Two shafts carry the drive of a gantry's bridge from a central gearbox out to a pinion on each side. Design one; we need 100 a year. Positions count from the pinion's outer face.

- Pinion: 40 mm long, bore 25 mm, pressed on, with an 8 x 7 x 32 mm key centred at 23 mm. An end washer lies in a recess 4.5 mm deep and is held by an M6 screw.
- A loose spacer fills the gap from the pinion to the first bearing.
- Bearings: two 6206 (30 x 62 x 16 mm), centred at 97 and 449 mm.
- Coupling: a clamping hub without key, bore 25 mm, gripping from 534 to 560 mm. The shaft ends there.
- Peak torque is 45 N m. The teeth then push sideways with 2.0 kN, 12.5 mm from the pinion's face.

Twist should cost less than 0.1 mm at the pinion's 24 mm radius.

Bending at the first bearing is the worst case: 2.0 kN x 84.5 mm = 169 N m, which on 30 mm gives 64 MPa. C45 bar carries that easily.

Twist sets the body. Between the bearings it is 35 mm thick, and with the thinner ends the shaft turns about 0.0033 rad at 45 N m, or 0.08 mm at the teeth. The body's ends, at 105 and 441 mm, are also the shoulders for the bearings.

The shaft begins 5 mm inside the pinion's face, 0.5 mm below the recess. The washer therefore clamps pinion, spacer and bearing against the shoulder and never lands on the shaft. For the same reason the pinion's seat runs on 2 mm past the pinion.

Each end is turned against the tailstock. Journals (30.01 mm) and pinion seat (25.02 mm) are then ground for their press fits. Steps have 0.8 mm fillets, small enough for the bearings' 1 mm edges.

The part in FreeCAD (millimetres):

```python
"""Half shaft."""

import FreeCAD as App
import Part
from FreeCAD import Vector

PITCH = {4: 0.7, 5: 0.8, 6: 1, 8: 1.25, 12: 1.75, 14: 2}
CORE = {4: 3.3, 5: 4.2, 6: 5, 8: 6.8, 12: 10.2, 14: 12}
SPAN = 1600
BEAM_W = 170
RACK_SEAT_T = 5
PINION_L = 40
X_PINION_GAP = 3
SHAFT_D = 25
KEY_W = 8
KEY_H = 7
KEY_L = 32
KEY_AT = 23
KEY_SEAT = 8.5
SHAFT_END = 5
END_THREAD = 18
PINION_SEAT_D = SHAFT_D + 0.02
HANGERS = (258, 610)
BEARING_BORE = 30
BEARING_W = 16
SHAFT_TIP = SPAN / 2 - BEAM_W / 2 - RACK_SEAT_T - X_PINION_GAP
COUPLING_L = 74
COUPLING_HUB = 26
COUPLING_X = 136
COUPLING_GAP = COUPLING_L - 2 * COUPLING_HUB  # both shafts end with their hubs, so that the diaphragms are free
SHAFT_L = SHAFT_TIP - COUPLING_X - COUPLING_GAP / 2
SHAFT_BODY_D, JOURNAL_D, SHAFT_FILLET = 35, BEARING_BORE + 0.01, 0.8
SHOULDERS = (SHAFT_TIP - HANGERS[1] + BEARING_W / 2, SHAFT_TIP - HANGERS[0] - BEARING_W / 2)
DOWN = Vector(0, 0, -1)


def drill(part, points, way, d, depth):
    """Holes into the face that looks that way."""
    for p in points:
        part = part.cut(Part.makeCylinder(d / 2, depth, p, way * -1))
    return part


def tap(part, points, way, d, depth):
    """Blind threads, drilled three pitches deeper."""
    part = drill(part, points, way, d, depth)
    return drill(part, points, way, CORE[d], depth + 3 * PITCH[d])


def rims(part, d):
    """The circular edges of that diameter."""
    return [e for e in part.Edges if isinstance(e.Curve, Part.Circle) and abs(2 * e.Curve.Radius - d) < 0.001]


def shaft_steps():
    """Diameter, start and end of each length of the half shaft, from the pinion's face: its seat, the spacer's, ground k6 journal, body, journal, the coupling's h7 seat."""
    marks = (SHAFT_END, PINION_L + 2, SHOULDERS[0] - BEARING_W, *SHOULDERS, SHOULDERS[1] + BEARING_W, SHAFT_L)
    return list(zip((PINION_SEAT_D, BEARING_BORE - 0.02, JOURNAL_D, SHAFT_BODY_D, JOURNAL_D, SHAFT_D - 0.01), marks, marks[1:]))


def pinion_fixing(part, start=0):
    """Cuts the key's seat and the end screw's thread into a shaft along z, whose pinion has its face at start."""
    key = make_key()
    key.Placement = App.Placement(Vector(KEY_SEAT, 0, start + KEY_AT), App.Rotation(Vector(0, 1, 0), 90))
    return tap(part.cut(key), [Vector(0, 0, start + SHAFT_END)], DOWN, 6, END_THREAD)


def make_key():
    r = KEY_W / 2
    x = KEY_L / 2 - r
    outline = Part.Wire([
        Part.LineSegment(Vector(-x, -r, 0), Vector(x, -r, 0)).toShape(),
        Part.Arc(Vector(x, -r, 0), Vector(x + r, 0, 0), Vector(x, r, 0)).toShape(),
        Part.LineSegment(Vector(x, r, 0), Vector(-x, r, 0)).toShape(),
        Part.Arc(Vector(-x, r, 0), Vector(-x - r, 0, 0), Vector(-x, -r, 0)).toShape(),
    ])
    return Part.Face(outline).extrude(Vector(0, 0, KEY_H))


steps = shaft_steps()
lengths = [Part.makeCylinder(d / 2, end - start, Vector(0, 0, start)) for d, start, end in steps]
shaft = lengths[0].multiFuse(lengths[1:]).removeSplitter()

ends = [e for e in shaft.Edges
        if abs(e.CenterOfMass.z - SHAFT_END) < 0.001 or abs(e.CenterOfMass.z - SHAFT_L) < 0.001]
shaft = shaft.makeChamfer(1, ends)

corners = []
for (d, _, z), (next_d, _, _) in zip(steps, steps[1:]):
    if abs(next_d - d) > 2 * SHAFT_FILLET:
        corners += [e for e in rims(shaft, min(d, next_d)) if abs(e.CenterOfMass.z - z) < 0.001]
shaft = shaft.makeFillet(SHAFT_FILLET, corners)

result = pinion_fixing(shaft)
Part.show(result)
```
